- What it does: moves on the port fin of a V-tail model aeroplane, for pitch and yaw together.
- Datum: middle of the hinge line, on the tape's flat. The hinge is swept 17.5° to the fin's span.
- The fin's cut-out ends lie along the airflow, 181.2 apart across the span.
- Fin section to continue: at mid-length 5.6 above and 2.4 below the datum. Measured along the airflow, the trailing edge is 37 behind the hinge at the root end and 26 at the tip end.
- The fin's hinge face leans forward 10.5° and stands 0.35 ahead of the line.
- Hinge tape 16 wide, centred on the line.
- Horn: 25 toward the root, in line with the airflow; foot 14 wide, 9 to 22 aft; tang 1.6 × 7 × 4.4 high, starting 11 aft.
- ±20° travel, 0.18 N·m from a stalled servo.
- 6,000 a year. If foam is chosen, the shop's fills to about 3 mm.

The sweep is the awkward point here. The surface turns about a slanted line, while its horn stands in line with the airflow. So the front face and the tape's flat follow the hinge, and the horn's recess and slot are turned 17.5° from them.

The piece is moulded bead foam, left solid because it is only about 8 mm thick at the hinge and thins from there. The end faces run along the airflow and leave 1.6 mm to the fin at each end.

The front face leans aft 10.5°, so the two faces open to 21° and allow the 20° of travel. An underside flat 8.15 mm wide, ending 8.5 mm behind the hinge line, seats this half of the tape. Because the horn is turned, the front outboard corner of its foot comes to 6.5 mm from the line (9 cos 17.5° − 7 sin 17.5°). A plain tape reaches 8 mm, so the corner would land 1.5 mm onto it and the foot would be held off its seat. The tape's designer is therefore asked for a notch in the aft edge, 2 mm deep, from 14 to 22 mm rootward of the datum along the hinge, and for its twin as far tipward, so that one tape serves either fin. The notch leaves 6 mm of tape and clears the corner by 0.5 mm. The flat and the horn's recess lie at one level, so the whole foot beds on foam. At the horn the foam over the flat is about 4.5 mm, hardly more than the 4.4 mm tang, so the slot passes right through. The trailing edge stays at 3.2 mm so that the beads fill it.

The part in CadQuery (millimetres):

```python
"""Left ruddervator."""

import math
import cadquery as cq

GLUE = 0.1  # bond line at each end of the horn's tang
TRAILING_EDGE = 3.2  # the thinnest foam that fills
FIN = [(-2, -7, 142, 13), (60, 30, 157, 12.5), (120, 66, 172, 11), (178, 101, 187, 9), (196, 115, 192, 8), (206, 133, 194, 6.5), (212, 158, 195, 5), (214, 176, 193, 4.5)]
FIN_FOIL = ([(0, 0.3), (0.12, 0.66), (0.45, 0.58), (0.72, 0.33)], [(0, -0.3), (0.12, -0.66), (0.45, -0.58), (0.72, -0.33)])
RUDDER_SPAN, RUDDER_Y, RUDDER_SWEEP, RUDDER_LAND = (17, 195), 110, 17.5, -1.6
FIN_HORN = 82
TAPE_W = 16  # the tape needs a notch 2 deep for the corner of the horn's foot
HINGE_GAP = 0.7
HINGE_VEE = 10.5
HORN_FOOT = (9, 22)
HORN_FOOT_W = 14
HORN_TANG = (11, 18)


def tan(angle):
    return math.tan(math.radians(angle))


def between(x, y, z):
    """A block between two values on each axis."""
    return cq.Solid.makeBox(x[1] - x[0], y[1] - y[0], z[1] - z[0], cq.Vector(x[0], y[0], z[0]))


def faired(rows, count):
    """Rows at even steps, on curves that pass through the given ones and never overshoot them."""
    steps = [math.hypot(b[0] - a[0], max(abs(v - u) for u, v in zip(a[1:4], b[1:4]))) for a, b in zip(rows, rows[1:])]
    rates = [[(v - u) / h for u, v in zip(a, b)] for a, b, h in zip(rows, rows[1:], steps)]
    slopes = [rates[0], *([2 * p * q / (p + q) if p * q > 0 else 0 for p, q in zip(a, b)] for a, b in zip(rates, rates[1:])), rates[-1]]
    out = []
    for i in range(count):
        s, k = i * sum(steps) / (count - 1), 0
        while k < len(steps) - 1 and s > steps[k]:
            s, k = s - steps[k], k + 1
        t, h = s / steps[k], steps[k]
        out.append([(1 + 2 * t) * (1 - t) ** 2 * a + t * (1 - t) ** 2 * h * p + t * t * (3 - 2 * t) * b + t * t * (t - 1) * h * q
                    for a, b, p, q in zip(rows[k], rows[k + 1], slopes[k], slopes[k + 1])])
    return out


def foil_section(x, nose, tail, thickness, foil):
    """An aerofoil across X."""
    def point(along, rise):
        return cq.Vector(x, nose + along * (tail - nose), rise)
    ends = point(1, TRAILING_EDGE / 2), point(1, -TRAILING_EDGE / 2)
    sides = [cq.Edge.makeBezier([point(0, 0), *(point(a, r * thickness + math.copysign(a * a * TRAILING_EDGE / 4, r)) for a, r in side), end])
             for side, end in zip(foil, ends)]
    return cq.Wire.assembleEdges([*sides, cq.Edge.makeLine(*ends)])


def fin_skin():
    return cq.Solid.makeLoft([foil_section(*row, FIN_FOIL) for row in faired(FIN, 36)])


RUDDER_MID = sum(RUDDER_SPAN) / 2
RUDDER_HINGE = cq.Location((RUDDER_MID, RUDDER_Y + (RUDDER_MID - RUDDER_SPAN[0]) * tan(RUDDER_SWEEP), RUDDER_LAND), (0, 0, RUDDER_SWEEP))
RUDDER_HORN = cq.Location((FIN_HORN, RUDDER_Y + (FIN_HORN - RUDDER_SPAN[0]) * tan(RUDDER_SWEEP), RUDDER_LAND))


def hinge_side():
    """All that lies aft of a hinge, whose faces open upward in a vee."""
    lean, gap = 20 * tan(HINGE_VEE), HINGE_GAP / 2
    return (
        cq.Workplane("YZ", origin=(-200, 0, 0))
        .polyline([(gap, -20), (gap, 0), (gap + lean, 20), (90, 20), (90, -20)])
        .close()
        .extrude(400)
        .val()
    )


def tape_groove(length):
    return between((-length / 2, length / 2), (-TAPE_W / 2 - 0.5, TAPE_W / 2 + 0.5), (-20, 0))


def control_surface(skin, hinge, span, horn):
    return (
        cq.Workplane(obj=skin)
        .intersect(cq.Workplane(obj=between(span, (0, 300), (-40, 40))))
        .intersect(cq.Workplane(obj=hinge_side().moved(hinge)))
        .cut(cq.Workplane(obj=tape_groove(400).moved(hinge)))
        .cut(cq.Workplane(obj=between((-HORN_FOOT_W / 2 - 0.3, HORN_FOOT_W / 2 + 0.3), (0, HORN_FOOT[1] + 0.3), (-20, 0)).moved(horn)))
        .cut(cq.Workplane(obj=between((-1, 1), (HORN_TANG[0] - GLUE, HORN_TANG[1] + GLUE), (-1, 20)).moved(horn)))
    )


def make_left_ruddervator():
    rudder = control_surface(fin_skin(), RUDDER_HINGE, RUDDER_SPAN, RUDDER_HORN)
    return cq.Workplane(obj=rudder.val().moved(RUDDER_HINGE.inverse))


result = make_left_ruddervator()
```
